Three antennas sit at the tail of a quadcopter that often tumbles. One part should hold them all and spare them.

Datum: midway between two 5 mm posts, 20 mm apart, on the lower plate's top face. The posts are 25 mm tall, with the deck on top; this part may use them but gets no screws of its own. The deck reaches 4.3 mm aft of the posts' centres, but between them a notch, 8 mm wide at its root and 13 at its mouth, runs in to 2 mm ahead of the centres.

Two video antennas have stems 3.6 mm thick and caps 11 mm across and 15 long. The one with the 30 mm stem must hold its cap's middle at least 45 mm up; the one with the 13 mm stem points aft. Their leads come from plugs 3.6 mm square with a 2.4 mm pin, 14 mm to each side and 15 mm up, their backs 6.4 mm ahead of the posts' centres. They pull off aft, and must come off with this part in place. A T antenna, 146 mm long with a hub 5 mm thick, lies level across the tail. The rear propellers sweep over its ends, 24 mm up. Its lead comes from ahead. 1,000 a year.

A part that bends and springs back spares the stems, so it is moulded in TPU. Two sleeves grip the posts: their bores are 4.6 mm at the top and widen with draft to 5.0 at the foot, so they stretch over 5 mm. They are 25 mm tall and are trapped under the deck. A 4 mm web joins them.

From the web an eight-sided mast rises aft at 52 degrees and holds the long antenna's cap about 52 mm up. Its channel is open behind; the stem snaps past a 2.6 mm mouth into a 3.2 mm seat, and the cap likewise into its own. The open side also lets the mould draw fore and aft. A round socket takes the second stem, and a clip with a 3.6 mm mouth takes the T antenna's hub.

A window of 5.8 x 7 mm in the web passes a plug, and a slit along the socket lets its lead in sideways.

CAD program (FreeCAD, mm):

```python
"""Tail mount. y runs aft and z up from the floor; the brief's datum lies at (0, 87.5, 6)."""

import math
import FreeCAD as App
import Part
from FreeCAD import Vector

PAD_T = 6
LONG_STANDOFF = 25
ARM_Z = PAD_T  # the lower plate's top face, from the floor up
TAIL_POST = (10, 87.5)
LEAD_IN = 0.3
SLEEVE_D, SLEEVE_BORE, MOUNT_H, WEB_T = 8, 4.6, LONG_STANDOFF, 4  # the sleeves stretch over the standoffs, and the deck sits on them
WEB_FRONT = TAIL_POST[1] - 1
MAST_FOOT, MAST_ANGLE = (89, 24), 52
STALK_W, STALK_L, CONE_L, HEAD_W, HEAD_L, HEAD_SLOT = 8.6, 30, 6, 16, 14, (4, 10)
STEM_D = 3.6
CAP_D = 11
MOUNT_GRIP, MOUNT_DRAFT = 0.4, 0.5  # each seat squeezes its antenna
STEM_MOUTH, CAP_MOUTH = 2.6, 9.6  # the mast is open behind, and its antenna snaps in between two lips
SLIT_W, PLUG_WINDOW, PLUG_WINDOW_AT = 1.6, (5.8, 7), (-2, 19.4)  # an elbow plug goes through the web, its lead through a slit
SOCKET_AT = (4.4, 88, 19.8)
SOCKET_D = 7
SOCKET_L = 16
DIPOLE_AT = (95, 10.5)
DIPOLE_HUB, CLIP_D, CLIP_W, CLIP_MOUTH = (5, 22), 8.5, 11, 3.6
X, Y, Z = Vector(1, 0, 0), Vector(0, 1, 0), Vector(0, 0, 1)


def pair(x, y):
    return [(-x, y), (x, y)]


def draft(length):
    return length * math.tan(math.radians(MOUNT_DRAFT))


MAST = App.Placement(Vector(0, *MAST_FOOT), App.Rotation(X, MAST_ANGLE - 90)).toMatrix()
CAP_AT = STALK_L + CONE_L
MAST_SECTIONS = [(-4, STALK_W), (STALK_L, STALK_W), (CAP_AT, HEAD_W), (CAP_AT + HEAD_L - 6, HEAD_W), (CAP_AT + HEAD_L - 2.5, HEAD_W - 1), (CAP_AT + HEAD_L, HEAD_W - 2.6)]


def octagon(along, width):
    """A section of the mast, width across its flats."""
    r = width / 2 / math.cos(math.radians(22.5))
    angles = [math.radians(22.5 + 45 * i) for i in range(8)]
    points = [Vector(r * math.cos(a), r * math.sin(a), along) for a in angles]
    return Part.makePolygon(points + points[:1])


def sleeve_cores(length):
    """The bores widen downward, with draft."""
    r = SLEEVE_BORE / 2
    return [Part.makeCone(r + draft(length), r, length, Vector(x, y, ARM_Z)) for x, y in pair(*TAIL_POST)]


def socket_bore(y, inset):
    """The socket's bore and the slit beside it, as one outline at y."""
    x, z = SOCKET_AT[0], SOCKET_AT[2]
    r = (STEM_D - MOUNT_GRIP / 2) / 2 - inset
    h = SLIT_W / 2 - inset
    near, far = x - math.sqrt(r**2 - h**2), x - SOCKET_D + inset
    a, b = Vector(near, y, z + h), Vector(far, y, z + h)
    c, d = Vector(far, y, z - h), Vector(near, y, z - h)
    return Part.Wire([
        Part.LineSegment(a, b).toShape(),
        Part.LineSegment(b, c).toShape(),
        Part.LineSegment(c, d).toShape(),
        Part.Arc(d, Vector(x + r, y, z), a).toShape(),
    ])


def tail_body():
    """Sleeves for the tail standoffs and their web, the antenna mast, a socket for the second antenna and a clip for the dipole, all still solid."""
    mast = Part.makeLoft([octagon(along, width) for along, width in MAST_SECTIONS], True, True)
    mast = mast.transformed(MAST)
    mast = mast.common(Part.makeBox(100, 100, 200, Vector(-50, WEB_FRONT, -50)))
    parts = [Part.makeCylinder(SLEEVE_D / 2, MOUNT_H, Vector(x, y, ARM_Z)) for x, y in pair(*TAIL_POST)]
    parts.append(Part.makeBox(2 * TAIL_POST[0], WEB_T, MOUNT_H, Vector(-TAIL_POST[0], WEB_FRONT, ARM_Z)))
    parts.append(Part.makeCone(SOCKET_D / 2, SOCKET_D / 2 - draft(SOCKET_L), SOCKET_L, Vector(*SOCKET_AT), Y))
    y, z = DIPOLE_AT
    parts.append(Part.makeCylinder(CLIP_D / 2, CLIP_W, Vector(-CLIP_W / 2, y, z), X))
    parts.append(Part.makeBox(CLIP_W, y - TAIL_POST[1], CLIP_D, Vector(-CLIP_W / 2, TAIL_POST[1], z - CLIP_D / 2)))
    return mast.multiFuse(parts).removeSplitter()


body, cuts, top = tail_body(), sleeve_cores(MOUNT_H), CAP_AT + HEAD_L

for start, d, mouth in ((-6, STEM_D, STEM_MOUTH), (CAP_AT, CAP_D, CAP_MOUTH)):
    seat = Part.makeCylinder((d - MOUNT_GRIP) / 2, top - start, Vector(0, 0, start))
    opening = Part.makeBox(mouth, HEAD_W / 2, top - start, Vector(-mouth / 2, 0, start))
    cuts.append(seat.fuse(opening).removeSplitter().transformed(MAST))
head_slot = Part.makeBox(HEAD_SLOT[0], HEAD_W / 2, HEAD_SLOT[1], Vector(-HEAD_SLOT[0] / 2, -HEAD_W / 2, top - HEAD_SLOT[1]))
cuts.append(head_slot.transformed(MAST))

socket_end = SOCKET_AT[1] + SOCKET_L
cuts.append(Part.makeLoft([socket_bore(socket_end, 0), socket_bore(WEB_FRONT, draft(socket_end - WEB_FRONT))], True, True))
cuts.append(Part.makeBox(
    PLUG_WINDOW[0], 4 * WEB_T, PLUG_WINDOW[1],
    Vector(PLUG_WINDOW_AT[0] - PLUG_WINDOW[0] / 2, TAIL_POST[1] - 2 * WEB_T, PLUG_WINDOW_AT[1] - PLUG_WINDOW[1] / 2),
))

dipole = Vector(-CLIP_W / 2, *DIPOLE_AT)
lip = [(0, CLIP_MOUTH / 2), (2, CLIP_MOUTH / 2), (CLIP_D / 2, DIPOLE_HUB[0] / 2 + LEAD_IN)]
points = [dipole + Vector(0, y, -z) for y, z in lip] + [dipole + Vector(0, y, z) for y, z in reversed(lip)]
cuts.append(Part.makeCylinder((DIPOLE_HUB[0] - MOUNT_GRIP) / 2, CLIP_W, dipole, X))
cuts.append(Part.Face(Part.makePolygon(points + points[:1])).extrude(Vector(CLIP_W, 0, 0)))
cuts.append(Part.makeCylinder(STEM_D / 2, 12, Vector(0, *DIPOLE_AT), Vector(0, -1, 0)))

mount = body
for tool in cuts:
    mount = mount.cut(tool)

result = mount.removeSplitter()
Part.show(result)
```
